Cleared water leaves a grease separator through this stub, which sits in a 56.2 mm hole in a 1.5 mm thick end wall. Its axis is 211 mm above the kitchen floor, and the lower edge of its bore fixes the tank's resting level at 186. Up to 1,950 L/h must pass before the tank reaches 250, where it spills. A wire-reinforced hose of 57 mm bore pushes over the stub, starting 14 mm from the wall, and is held by a worm-drive clip 12 mm wide whose middle is 12 mm from the hose's end. The water is greasy, up to 60 °C and almost without pressure. Yearly need: 1,500.

The two heights fix the bore: 2 × (211 − 186) = 50 mm. With the water at 250 it would pass an estimated 3,300 L/h, against the 1,950 asked.

The stub is turned from 2 inch schedule 80 pipe in 304. Its stock size is close to both the bore and the outside, so little metal is cut, and one set-up does everything.

A 56 mm spigot, 1.5 mm long, fills the wall's thickness and centres the stub. A 59.6 mm collar, 5 mm long, seats on the outside for welding. The hose runs on a 57 mm barrel that ends in a 59 mm bead, which stands 1 mm proud all round. The stub is 46 mm long, so 32 mm of it is inside the hose and the clip sits wholly behind the bead. The tip tapers to 55 mm to start the hose.

The model, in FreeCAD:

```python
"""Outlet stub. The origin is on its axis at the wall's outer face; z points out of the tank, level when fitted."""

import FreeCAD as App
import Part
from FreeCAD import Vector

T = 1.5
R2 = 59.6
SPIGOT_D = 56
RING_L = 5
PIPE_BORE = 50
HOSE_ID = 57
OUTLET_L = 46
BEAD_D = 59
BEAD_L = 6

profile = [
    (PIPE_BORE / 2, -T),
    (SPIGOT_D / 2, -T),
    (SPIGOT_D / 2, 0),
    (R2 / 2, 0),
    (R2 / 2, RING_L),
    (HOSE_ID / 2, RING_L),
    (HOSE_ID / 2, OUTLET_L - BEAD_L - 3),
    (BEAD_D / 2, OUTLET_L - BEAD_L),
    (BEAD_D / 2, OUTLET_L - 4),
    (HOSE_ID / 2 - 1, OUTLET_L),
    (PIPE_BORE / 2, OUTLET_L),
]
points = [Vector(r, 0, z) for r, z in profile]
section = Part.Face(Part.makePolygon(points + points[:1]))

result = section.revolve(Vector(0, 0, 0), Vector(0, 0, 1), 360)
Part.show(result)
```
